- Closes the battery bay of a small robot car from below and carries the battery. A teacher takes it off to change the cells.
- Datum: centre of the bay; x along the car.
- The car's lower deck has an opening of 80 x 41 mm here, and M3 threads at x = ±51, y = 0.
- The battery holder, 77 x 40 mm, stands on the hatch and goes up through the opening. Its two M3 countersunk screws are at x = ±26, y = 0, and point down.
- Holder and cells weigh about 115 g.
- The deck's underside is 18.5 mm above the floor, and 10 mm must stay clear under everything.
- Indoor use; 300 a year.

The hatch is a flat plate, laser-cut from 3 mm acrylic. It measures 112 x 44 mm, so it laps the deck by 16 mm at each end, where the screws are, and by 1.5 mm along the sides. The corners have a 10 mm radius.

Four 3.2 mm holes lie on the centre line. The outer two take the screws into the deck, with 5 mm from hole centre to edge. The inner two take the holder's screws, with nuts underneath.

The load is small. Taken as 1.1 N in the middle of a 102 mm span, it bends the plate with 28 N mm. At a section through a hole that gives 28 / (40.8 x 9 / 6) = 0.5 MPa, so a hard bump is no danger either.

The plate takes 3 mm of the 8.5 mm below the deck, which leaves room for the nuts and screw ends.

The part in build123d (millimetres):

```python
"""Hatch. Carries the battery holder; two screws from below let it down to change or charge the cells."""

from build123d import *

SHEET = 3
FREE_D = 3.2
SIDES = (-1, 1)
HOLDER_SCREW_X = 26
HATCH = (112, 44)
HATCH_SCREW_X = 51


def holes(points, d):
    with Locations(*points):
        Circle(d / 2, mode=Mode.SUBTRACT)


with BuildPart() as hatch:
    with BuildSketch():
        RectangleRounded(*HATCH, 10)
        holes([(end * x, 0) for x in (HOLDER_SCREW_X, HATCH_SCREW_X) for end in SIDES], FREE_D)
    extrude(amount=SHEET)

result = hatch.part
```
